A toy robot's helmet has a window in its face that glows blue when an LED behind it flashes; design that window, for 100,000 toys a year. From the helmet's centre, the opening's half outline runs, in mm sideways and up, through (0, 14), (14.5, 11.2), (18.3, 1.5), (14.5, −7), (9.5, −10), (4, −11.6) and (0, −13.4), in a round wall 1.8 mm thick whose outer radius is 24.6 mm at 12 mm up, 26.8 mm at 2 mm up and 23.4 mm at 13.6 mm down. The window goes in from inside before the helmet is closed, should continue the helmet's curve, and must withstand a child's fingers; the LED's tip is 8 mm in front of the centre.

It has to pass light, follow a double curve and take knocks, so I choose tinted polycarbonate, moulded and polished.

The pane is 1.5 mm thick and its face continues the helmet's curve. It fills the opening with 0.1 mm of play. Behind the wall a flange reaches about 1.8 mm past the opening, with 0.05 mm left for cement. A child who pulls at the window pulls the flange against the wall; a push inward is held by the cement alone, which is the weaker direction.

The rim is deeper than the pane, because it has to pass through the 1.8 mm wall to reach the flange. The middle is hollowed from behind, so that the lit area keeps an even wall. The LED's tip stays about 17 mm from the inner face, which gives its light room to spread.

The model, in CadQuery:

```python
"""Visor."""

import cadquery as cq

WALL = 1.8  # torso and helmet
PLAY = 0.1  # on each side of a running or slip fit
CEMENT = 0.05  # bond line under cemented trim
HELMET_R = 27
HELMET = [(0, 27), (8, 26.3), (15, 23.8), (20.5, 19), (24.6, 12), (26.8, 2), (26.2, -6), (23.4, -13.6), (17, -21.4)]
VISOR = [(0, 14), (14.5, 11.2), (18.3, 1.5), (14.5, -7), (9.5, -10), (4, -11.6), (0, -13.4)]
VISOR_FLANGE, VISOR_WALL, VISOR_BACK = 1.8, 1.5, 13.2
FRONT = "XZ"


def helmet(inset=0.0):
    """The front half of the helmet's round body."""
    size = 1 - inset / HELMET_R
    points = [(r * size, z * size) for r, z in HELMET]
    return (
        cq.Workplane(FRONT)
        .spline(points, tangents=[(1, 0), (-0.72, -0.69)])
        .lineTo(0, points[-1][1])
        .close()
        .revolve(180, (0, 0), (0, -1))
    )


def visor_prism(grow=0.0):
    """The visor's outline, drawn forward from its back."""
    wide, high = VISOR[2][0], VISOR[0][1]
    points = [(x * (1 + grow / wide), z * (1 + grow / high)) for x, z in VISOR]
    top, temple, side, cheek, jaw, chin, tip = points
    _, temple_l, side_l, cheek_l, jaw_l, chin_l, _ = [(-x, z) for x, z in points]
    return (
        cq.Workplane(FRONT)
        .workplane(offset=VISOR_BACK)
        .moveTo(*temple)
        .threePointArc(side, cheek)
        .threePointArc(jaw, chin)
        .threePointArc(tip, chin_l)
        .threePointArc(jaw_l, cheek_l)
        .threePointArc(side_l, temple_l)
        .threePointArc(top, temple)
        .close()
        .extrude(HELMET_R)
    )


result = (
    helmet()
    .intersect(visor_prism(-PLAY))
    .union(helmet(WALL + CEMENT).intersect(visor_prism(VISOR_FLANGE)))
    .cut(helmet(VISOR_WALL).intersect(visor_prism(-VISOR_WALL - 0.3)))
    .cut(helmet(WALL + VISOR_WALL))
)
```
